Above the knee of an artificial leg is a joint that lets a seated wearer turn the shin aside. This part is its upper, turning half and carries the socket.

Heights are from the centre of the pyramid's dome. The lower half has a flat top at 48.5, 37.5 mm wide, and a post of 17.96 mm up to a shoulder at 57.5. A 23 mm nut sits on that shoulder over a bronze washer, 23 mm wide and 1 thick.

A dog, 6.96 wide, its upright edges chamfered 0.95, rises to 52.3 at 300° round the axis. Locked, it spans radii 13.2 to 17.2; a button draws it in to 9.7 to 13.7. It must lock in one position only.

The socket plate lies at 61.5, held by four M4 screws at radius 15, at 45°, 135°, 225° and 315°. They reach down to 55.8.

Loads: 1,226 N down, 100 N m of bending, 20 N m of twist. We make 400 a year.

The part is a ring, 37 mm wide and 13 high, turned from 42CrMo4 because one small notch takes all the twist.

An 18 mm bore turns on the post. Under it a recess of 28.4 mm, 4 deep, gives the withdrawn dog a free circle. One notch, 7 mm wide, is milled from the recess into the rim, so there is a single locked position. Twenty newton metres press the dog's flat there with about 1,320 N. The notch's corners have a radius of 1 mm, milled with a 2 mm cutter, and clear the edges of the dog's chamfers by 0.02 mm. Corners of 1.55 mm would foul them by 0.09 mm and stop the dog 0.33 mm short. Between the dog's chamfer and the notch's rounded corner about 7.9 mm² bear, at some 170 MPa. The dog's slot in the lower half has corners of 1.55 mm, which would stop the dog as well, so that half's designer is asked to bring them down to 1 mm too.

The rim rests on the lower half. Above the web, a 23.2 mm counterbore takes washer and nut. Its floor at 56.38 leaves 0.12 mm of end play, enough to turn by hand. Bending pulls the nut up with about 100/0.0185 = 5.4 kN, which shears the 3.9 mm web with 19 MPa.

The M4 holes are threaded 6.8 deep. One of them lies partly over the notch, and its drill point stops 0.5 mm above the notch's roof.

The model, in build123d:

```python
"""Rotator head."""

import math
from collections import namedtuple
from build123d import *

Bore = namedtuple("Bore", "at along d depth tap ream flat sink", defaults=(None, False, False, 0))  # tap: size, pitch, depth
UP = (0, 0, 1)
DOWN = (0, 0, -1)
REAM_STOCK, REAM_RUNOUT, POINT = 0.2, 0.6, 140  # drills are 140 degree carbide
RUN = 0.04


def polar(radius, degrees):
    return radius * math.cos(math.radians(degrees)), radius * math.sin(math.radians(degrees))


def tapped(at, along, size, pitch, depth, drilled=None, flat=False):
    return Bore(at, along, round(size - pitch, 2), drilled or depth + 2 * pitch, (size, pitch, depth), flat=flat)


RECEIVER_TOP = 48.5
ROTATOR_D = 37
ROTATOR_TOP = 61.5
POST_D = 18
POST_SHOULDER = 57.5
NUT_D = 23
BUTTON_ANGLE = -60
BUTTON_TRAVEL = 3.5
DOG_R = 15.2
DOG_THICK = 4
DOG_WIDTH = 7
DOG_ROOM = 52.5
HEAD_PLAY = 0.12
WASHER_FLOOR = POST_SHOULDER - 1 - HEAD_PLAY
ROTATOR_HEAD = [(28.4, RECEIVER_TOP), (ROTATOR_D, RECEIVER_TOP, -0.3), (ROTATOR_D, ROTATOR_TOP, -0.5), (NUT_D + 0.2, ROTATOR_TOP), (NUT_D + 0.2, WASHER_FLOOR), (POST_D, WASHER_FLOOR),
                (POST_D, DOG_ROOM, -0.4), (28.4, DOG_ROOM)]
ROTATOR_SCREWS = [polar(15, a) for a in (45, 135, 225, 315)]
ROTATOR_HEAD_BORES = [tapped((x, y, ROTATOR_TOP), DOWN, 4, 0.7, 6.8, 7.9) for x, y in ROTATOR_SCREWS]


def contour(points):
    """The steps (start, end, signed radius) round an outline; a fourth number bows the edge that arrives at that point."""
    ends = []
    for before, point, after in zip(points[-1:] + points[:-1], points, points[1:] + points[:1]):
        here, size = Vector(*point[:2]), point[2] if len(point) > 2 else 0
        back, on = (Vector(*before[:2]) - here).normalized(), (Vector(*after[:2]) - here).normalized()
        cut = size / math.tan(math.radians(back.get_angle(on)) / 2) if size > 0 else -size
        ends.append((here + back * cut, here + on * cut, math.copysign(max(size, 0), on.cross(back).Z), point[3] if len(point) > 3 else 0))
    steps = [step for (a, b, radius, _), (c, _, _, bow) in zip(ends, ends[1:] + ends[:1]) for step in ((a, b, radius), (b, c, bow))]
    return [((a.X, a.Y), (b.X, b.Y), radius) for a, b, radius in steps if (b - a).length > 1e-6]


def halved(profile):
    return [(d / 2, *rest) for d, *rest in profile]


def outline(points, plane=Plane.XY):
    with BuildSketch(plane) as sketch:
        with BuildLine():
            for start, end, radius in contour(points):
                RadiusArc(start, end, -radius) if radius else Line(start, end)
        make_face()
    return sketch.sketch


def turned(profile, mode=Mode.ADD):
    revolve(outline(halved(profile), Plane.XZ), Axis.Z, mode=mode)


def bore_profile(bore):
    """A hole as its tools leave it: the drill's point, the reamed or tapped length, the countersink."""
    drill, deep = (bore.d - REAM_STOCK, bore.depth + REAM_RUNOUT) if bore.ream else (bore.d, bore.depth)
    mouth, length = (bore.tap[0], bore.tap[2]) if bore.tap else (bore.d, bore.depth)
    points = [(0, 0), *([(bore.sink, 0), (mouth, (bore.sink - mouth) / 2)] if bore.sink else [(mouth, 0)]), (mouth, length)]
    points += [(drill, length), (drill, deep)] if mouth != drill else []
    return points + [(0, deep + (0 if bore.flat else drill / 2 / math.tan(math.radians(POINT / 2))))]


def drilled(bores):
    for bore in bores:
        frame = Plane(bore.at, z_dir=bore.along)
        revolve(outline(halved(bore_profile(bore)), Plane(bore.at, frame.x_dir, -frame.y_dir)), Axis(bore.at, bore.along), mode=Mode.SUBTRACT)


def dog_way(z):
    """The slot that the dog slides in."""
    with BuildSketch(Plane.XY.offset(z)) as sketch:
        with Locations(polar(DOG_R - BUTTON_TRAVEL / 2, BUTTON_ANGLE)):
            RectangleRounded(DOG_THICK + BUTTON_TRAVEL + RUN, DOG_WIDTH, 1, rotation=BUTTON_ANGLE)  # the corners clear the dog's chamfers
    return sketch.sketch


with BuildPart() as head:
    turned(ROTATOR_HEAD)
    extrude(dog_way(RECEIVER_TOP), DOG_ROOM - RECEIVER_TOP, dir=UP, mode=Mode.SUBTRACT)
    drilled(ROTATOR_HEAD_BORES)

result = head.part
```
